Two magnet rings report a servo motor's speed and position, and they need a common carrier on the shaft's tail. Count from the shaft's step, where the carrier starts.

- Shaft tail: 11.96 mm, 40 mm long, with a flat centred at 4 mm. A hexagon key can reach it from the side there.
- Speed ring: 31 mm outside, 24 mm bore, 14 mm long, from 17 to 31 mm. It needs iron behind it for its flux.
- Position ring: 30 mm outside, 20 mm bore, 6 mm long, from 41.5 to 47.5 mm.

A stator and a circuit board, both with 32 mm bores, slide over the rings from the rear. The rings are magnetised in place, so their angle to the flat must be repeatable. 2,000 rpm, up to 120 °C. 6,000 a year.

With 0.5 mm between the speed ring and its stator, both ring seats must run true to the bore. So they are turned with it in one chucking, from free-cutting steel. Steel also gives the speed ring its path for flux: 6 mm of it between ring and shaft.

The diameters fall from front to rear: 28 mm, then 23.96 mm for the speed ring, a 22 mm waist, and 19.96 mm for the position ring. Both rings therefore go on from the rear and stop on a shoulder, with 0.04 mm for glue.

The hub is 47.5 mm long and overhangs the tail by 7.5 mm to reach the position ring's place. An M4 cross hole at 4 mm takes a set screw onto the flat. The wall is 8 mm there, and the hole also serves the magnetising fixture as its angle mark.

The part in OpenSCAD (millimetres):

```openscad
// Tacho hub.

$fn = 96;

SLIP = 0.04;  // play of glued and clamped seats
LEAD_IN = 0.5;
TAIL_D = 12;
TAIL_Z = 258;
PLUG_Z = 262;
TACHO_Z = 276;
TACHO_L = 12;
TACHO_RING = [31, 24, 14];  // outside, bore, length
POSITION_RING = [30, 20, 6];
POSITION_Z = 299.5;
TACHO_HUB_D = 28;
TACHO_HUB_WAIST = 22;
TACHO_RING_Z = TACHO_Z - (TACHO_RING[2] - TACHO_L) / 2;

module tacho_hub_outline() {
    ring = (TACHO_RING[1] - SLIP) / 2;
    tip = (POSITION_RING[1] - SLIP) / 2;
    z1 = TACHO_RING_Z - TAIL_Z;
    z2 = z1 + TACHO_RING[2];
    z3 = POSITION_Z - TAIL_Z;
    end = z3 + POSITION_RING[2];

    polygon([
        [TAIL_D / 2, LEAD_IN],
        [TAIL_D / 2 + LEAD_IN, 0],
        [TACHO_HUB_D / 2, 0],
        [TACHO_HUB_D / 2, z1],
        [ring, z1],
        [ring, z2],
        [TACHO_HUB_WAIST / 2, z2 + 1],
        [TACHO_HUB_WAIST / 2, z3],
        [tip, z3],
        [tip, end - LEAD_IN],
        [tip - LEAD_IN, end],
        [TAIL_D / 2, end]
    ]);
}

module hub() {
    difference() {
        rotate_extrude() tacho_hub_outline();
        translate([0, 0, PLUG_Z - TAIL_Z])
            rotate([0, -90, 0])
                cylinder(d = 4, h = TACHO_HUB_D);
    }
}

hub();
```
